A magnetic code ring, 34.5 outside, 20.4 bore and 1 thick, reports the angle of a robot joint's output and has to be carried on the output's thin tube. From the collar on the tube where the carrier stops, the tube is 19.98 across and the ring's front face belongs at 3.5 ± 0.02, with sensor chips at 4.9. The collar is 20.6 across; a groove right behind it, 19.8 across and 0.5 wide, clears its corner, and the tube's rear end has a 0.4 chamfer. The motor's own code hub turns round it at 3,430 rpm, with a bore of 23.2 up to 2.0 and 38.6 from there on. There is no load beyond the ring's weight; make 1,200 a year.

What counts is the ring's height and its centre. Bore and ring seat are therefore turned in one chucking, and the sleeve's front face is then turned to 3.5 ± 0.02 from the seat, with the seat against a stop. The material is 6061, which is light and does not disturb the magnetic tracks.

A sleeve 22.2 across reaches forward to the collar and clears the fast hub by 0.5 all round. Behind it a disc, 36.6 across and 1 thick, starts at 2.5, so 0.5 is left in front and 1.0 round the outside.

The ring lies against the disc at 3.5, inside a rim of 34.54 bore. The rim is 0.8 high, 0.2 lower than the ring, so the ring's face stays nearest the chips, 0.4 away.

The 20.02 bore leaves 0.04 for adhesive, which is enough with no torque to carry. The front edge of the bore has no chamfer, so the full face meets the narrow collar.

CAD program (build123d, mm):

```python
"""Output code hub."""

from build123d import *

EDGE = 0.3
PILOT_PLAY = 0.02
BOND = 0.04
TUBE_D = 20
TUBE_OUTSIDE = TUBE_D - PILOT_PLAY  # the tube behind its collar
TUBE_COLLAR_L = 0.5
SHAFT_END = 67.9
CODE_AT = 72.4
OUTPUT_CODE = (20.4, 34.5)
CODE_PILOT_L = 0.8
HUB_GAP = 0.5
OUTPUT_HUB_D, OUTPUT_HUB_SLEEVE, OUTPUT_HUB_T = 36.6, 22.2, 1
OUTPUT_HUB_AT = SHAFT_END + HUB_GAP + TUBE_COLLAR_L


def corners(profile):
    """A turned profile's corners (diameter, z) or (diameter, z, chamfer) as points (radius, z)."""
    points = [Vector(c[0] / 2, c[1]) for c in profile]
    out = []
    for k, (corner, point) in enumerate(zip(profile, points)):
        sides = (points[k - 1], points[(k + 1) % len(points)])
        out += [point + (side - point).normalized() * corner[2] for side in sides] if len(corner) > 2 else [point]
    return [(p.X, p.Y) for p in out]


def half_section(profile):
    with BuildSketch(Plane.XZ) as section:
        with BuildLine():
            Polyline(*corners(profile), close=True)
        make_face()
    return section.sketch


def output_hub_profile():
    """Its rim centres the ring; the tube's own chamfer leads it on, so its front stays square for the collar."""
    bore, pilot, seat = TUBE_OUTSIDE + BOND, OUTPUT_CODE[1] + BOND, CODE_AT - OUTPUT_HUB_AT
    disc, top = seat - OUTPUT_HUB_T, seat + CODE_PILOT_L
    return [(bore, 0), (OUTPUT_HUB_SLEEVE, 0, 0.2), (OUTPUT_HUB_SLEEVE, disc), (OUTPUT_HUB_D, disc, 0.2), (OUTPUT_HUB_D, top), (pilot, top, EDGE), (pilot, seat), (bore, seat)]


with BuildPart() as hub:
    revolve(half_section(output_hub_profile()), Axis.Z)

result = hub.part
```
